The brand plate sits in the middle of the lid of a grill cleaning robot, where buyers look first. It lies in an oval recess of 72.6 x 53.6 mm. The recess is 0.7 mm deep and follows the lid's spherical crown, so its floor has a radius of 244.3 mm. In the middle, a flat 14 mm across lies up to 0.1 mm deeper, to keep the stub of the lid's gate clear of the badge.

Measured from the recess's centre, the floor has two openings of about 2.5 x 15 mm at x ±28.6 mm, y −3 mm. The badge must hide both. It carries no load beyond wiping and the odd scrape, but it sees grease, steam and cleaning agents for years, and its edge mustn't catch a cloth. Plan for 50,000 a year.

Grease, steam and cleaners rule out a plated or painted plate that could peel. Stainless steel 304 keeps its polish bare, and 50,000 a year pay for a stamping tool that blanks and domes it.

The oval is 72 x 53 mm, which leaves 0.3 mm all round in the recess and covers both openings. The strip is 0.5 mm thick, and the film of tape that bonds it may be 0.1 mm. In a recess of 0.7 mm its face then stays 0.7 - 0.5 - 0.1 = 0.1 mm below the lid's crown, so a cloth slides over the edge. The program leaves out the tape and draws the plate right on the floor.

The plate is domed to the floor's own radius of 244.3 mm. A flat blank would rock on the crown: over its 72 mm length the floor falls 36² / (2 x 244.3) = 2.7 mm. It has no holes or tabs and is bonded in place.

CAD program (CadQuery, mm):

```python
"""Badge, as it lies in the lid. The origin is on the recess's axis, 92 mm below the top of the lid's crown; z points up."""

import math
import cadquery as cq

LID_Z = 92
LID_R = 245
DECK_Z = 75.5
BADGE_A = 36
BADGE_B = 26.5
BADGE_T = 0.5
BADGE_SINK = 0.7


def crown(apex, radius, reach=100, foot=20):
    """All that lies under a spherical crown."""
    height = lambda r: apex - radius + math.sqrt(radius ** 2 - r * r)
    return (
        cq.Workplane("XZ")
        .moveTo(0, apex)
        .threePointArc((reach / 2, height(reach / 2)), (reach, height(reach)))
        .lineTo(reach, foot)
        .lineTo(0, foot)
        .close()
        .revolve(360, (0, 0), (0, 1))
    )


def lid_crown(inset):
    return crown(LID_Z - inset, LID_R - inset)


badge = (
    cq.Workplane("XY", origin=(0, 0, DECK_Z))
    .ellipse(BADGE_A, BADGE_B)
    .extrude(20)
    .intersect(lid_crown(BADGE_SINK - BADGE_T))
    .cut(lid_crown(BADGE_SINK))
)

result = badge
```
